Behind the smile of a toy robot's face, small lamps must shine through a coloured window that a child can't push in or pull out. The face plate is 1.5 mm thick. Its opening is an arc slot 3.76 mm wide on a mean radius of 9.5 mm, with its end centres 46° to either side of straight down. From the plate's back, taken as datum, a light frame lies 1.2 mm behind; its opening follows the same arc but is 3.4 mm wide. The frame is fitted from behind after the window, and the lamps' board lies 7.2 mm behind the datum. The yearly need is 60,000.

The gap between plate and frame can do the fastening, so the lens is a stepped piece without clips or glue. Its front is 3.6 mm wide and 1.5 mm high, flush with the plate, with 0.08 mm of clearance to each side. Behind it a flange stands out 0.8 mm all round and is 1.2 mm thick, so it fills the gap. The plate stops it in front. The frame supports 0.9 mm of each edge from behind.

It is moulded in orange polycarbonate, which carries the colour in the material and withstands knocks at this thickness. Mould parting and gate both lie at the flange, where the face plate hides their marks. The front's sides have no draft, which 1.5 mm of depth allows, so the gap to the plate stays even.

CAD program (CadQuery, mm):

```python
"""Mouth lens."""

import math
import cadquery as cq

WALL = 2.0
FACE_W, LEDGE_W = 26, 25.2
VISOR_T = 1.5
MOUTH_R = 9.5
MOUTH_WIDE = 3.6
MOUTH_ARC = 46


def turn(degrees):
    return complex(math.cos(math.radians(degrees)), math.sin(math.radians(degrees)))


def pair(spot):
    return spot.real, spot.imag


def mouth_arc(grow, w0, w1):
    """The smile about the centre of its arc, grown all round."""
    half = MOUTH_WIDE / 2 + grow
    inner, outer = MOUTH_R - half, MOUTH_R + half
    left, right = turn(-MOUTH_ARC - 90), turn(MOUTH_ARC - 90)
    return (
        cq.Workplane("XY", origin=(0, 0, w0))
        .moveTo(*pair(outer * left))
        .threePointArc((0, -outer), pair(outer * right))
        .threePointArc(pair(MOUTH_R * right + half * turn(MOUTH_ARC)), pair(inner * right))
        .threePointArc((0, -inner), pair(inner * left))
        .threePointArc(pair(MOUTH_R * left - half * turn(-MOUTH_ARC)), pair(outer * left))
        .close()
        .extrude(w1 - w0)
    )


LENS_FLANGE = LEDGE_W - FACE_W + WALL

result = mouth_arc(0, 0, VISOR_T).union(mouth_arc(0.8, -LENS_FLANGE, 0))
```
